- Carries the chuck of a light rotary tool and joins it to the motor. Positions run rearwards from the bearing's front face, in mm.
- Bearing: 6 bore, 4 wide; takes thrust towards the rear.
- Motor shaft: 2 across, knurled to 2.04, tip at 16.5; the motor's boss begins at 23.
- Collet: 4.3 body, reaching 10.9 ahead of the datum, with a 30 degree a side cone that meets the body at 20.9 ahead.
- Chuck nut: M8 x 0.75, covering 14.4 to 24.1 ahead.
- Fixed ring ahead of the bearing: 9.2 hole.
- Lock pin: 2.5 across, edge broken 0.2, at 9.4. It moves in radially, from 3.45 to 0.85 off the axis, and may stray 0.3 sideways. It must hold 0.5 N m.
- Screw bosses leave 6.2 across between 15.4 and 21.8.
- 30 N sideways at the chuck's tip; up to 18,000 rpm.
- 200,000 a year.

Most features are round and share one axis, so the spindle is turned from free-cutting steel 11SMnPb30. It is then cross-drilled, nickel plated against rust and ground on the journal.

A 7 mm shoulder bears on the inner ring and takes the thrust. The journal is ground to 6.003 mm for a light press, and a 1 mm relief at the shoulder lets the wheel run out.

In front, a 4.4 mm bore with a 30 degree mouth takes the collet. At the back, a 2 mm hole 5.9 mm deep is pressed onto the knurl until the shaft bottoms, which sets the motor's distance.

The lock hole is 2.6 mm, drilled right through, so the pin finds it twice a turn. Its 3.3 mm countersink, with the pin's broken edge, catches 0.6 mm of misalignment against the 0.3 mm expected. Behind it the spindle slims from 5.8 to 4.5 mm. That gives 0.85 mm a side between the screw bosses, where 5.8 mm would leave only 0.2 mm.

The model, in CadQuery:

```python
"""Spindle. X runs rearwards from its front end, 22 mm ahead of the bearing's front face.
Constants ending in _X count from the chuck's tip, 6.4 mm further ahead."""

from math import radians, tan
import cadquery as cq

THREAD_D = 8
SEAT_ANGLE = 30
COLLET_D = 4.3
COLLET_SEAT_X = 7.5
SPINDLE_X, THREAD_END_X, CHAMFER, THREAD_CHAMFER = 6.4, 21.2, 0.3, 0.5
SPINDLE_END_X, SPINDLE_SHOULDER_D, SPINDLE_D, JOURNAL_D = 50.8, 7, 5.8, 6.003  # the journal is ground to k5
STEM_X, STEM_D, STEM_ANGLE = 42.5, 4.5, 30  # behind the lock the spindle is slimmer, to pass the screw bosses
RELIEF_D, RELIEF_W = 5.7, 1  # at the journal's shoulder
COLLET_HOLE, COLLET_HOLE_L, CROSS_HOLE, CROSS_SINK_D = 4.4, 11.8, 2.6, 3.3
BEARING_X = 28.4
BEARING_W = 4
MOTOR_X = 53
SHAFT_L = 8.1
SHAFT_HOLE, SHAFT_HOLE_L = 2, SPINDLE_END_X - MOTOR_X + SHAFT_L  # the shaft is pressed home on its flat floor
LOCK_X = 37.8


def cone_length(large, small, angle):
    return (large - small) / 2 / tan(radians(angle))


def turned(points):
    return cq.Workplane("XY").polyline(points).close().revolve(360, (0, 0, 0), (1, 0, 0))


length, thread, journal = SPINDLE_END_X - SPINDLE_X, THREAD_END_X - SPINDLE_X, BEARING_X - SPINDLE_X
seat, stem = COLLET_SEAT_X - SPINDLE_X, STEM_X - SPINDLE_X
mouth_r = COLLET_D / 2 + seat * tan(radians(SEAT_ANGLE))

body = turned([
    (0, 0), (length, 0), (length, STEM_D / 2 - CHAMFER), (length - CHAMFER, STEM_D / 2),
    (stem, STEM_D / 2), (stem - cone_length(SPINDLE_D, STEM_D, STEM_ANGLE), SPINDLE_D / 2),
    (journal + BEARING_W + CHAMFER, SPINDLE_D / 2), (journal + BEARING_W, JOURNAL_D / 2),
    (journal + RELIEF_W, JOURNAL_D / 2), (journal + RELIEF_W, RELIEF_D / 2), (journal, RELIEF_D / 2),
    (journal, SPINDLE_SHOULDER_D / 2),
    (thread + cone_length(THREAD_D, SPINDLE_SHOULDER_D, 45), SPINDLE_SHOULDER_D / 2), (thread, THREAD_D / 2),
    (THREAD_CHAMFER, THREAD_D / 2), (0, THREAD_D / 2 - THREAD_CHAMFER),
])
collet_hole = turned([
    (0, 0), (COLLET_HOLE_L + cone_length(COLLET_HOLE, 0, 59), 0), (COLLET_HOLE_L, COLLET_HOLE / 2),
    (cone_length(2 * mouth_r, COLLET_HOLE, SEAT_ANGLE), COLLET_HOLE / 2), (0, mouth_r),
])
shaft_hole = turned([
    (length - SHAFT_HOLE_L, 0), (length, 0), (length, SHAFT_HOLE / 2 + 0.2),
    (length - 0.35, SHAFT_HOLE / 2), (length - SHAFT_HOLE_L, SHAFT_HOLE / 2),
])

# the cross hole is countersunk at 90 degrees on both sides; the cones run on past the surface
sink_z = SPINDLE_D / 2 - (CROSS_SINK_D - CROSS_HOLE) / 2
top_z = SPINDLE_D / 2 + 1
top_r = CROSS_SINK_D / 2 + 1
cross_hole = (
    cq.Workplane("XZ", origin=(LOCK_X - SPINDLE_X, 0, 0))
    .polyline([(0, -top_z), (top_r, -top_z), (CROSS_HOLE / 2, -sink_z),
               (CROSS_HOLE / 2, sink_z), (top_r, top_z), (0, top_z)])
    .close()
    .revolve(360, (0, 0, 0), (0, 1, 0))
)

result = body.cut(collet_hole).cut(shaft_hole).cut(cross_hole)
```
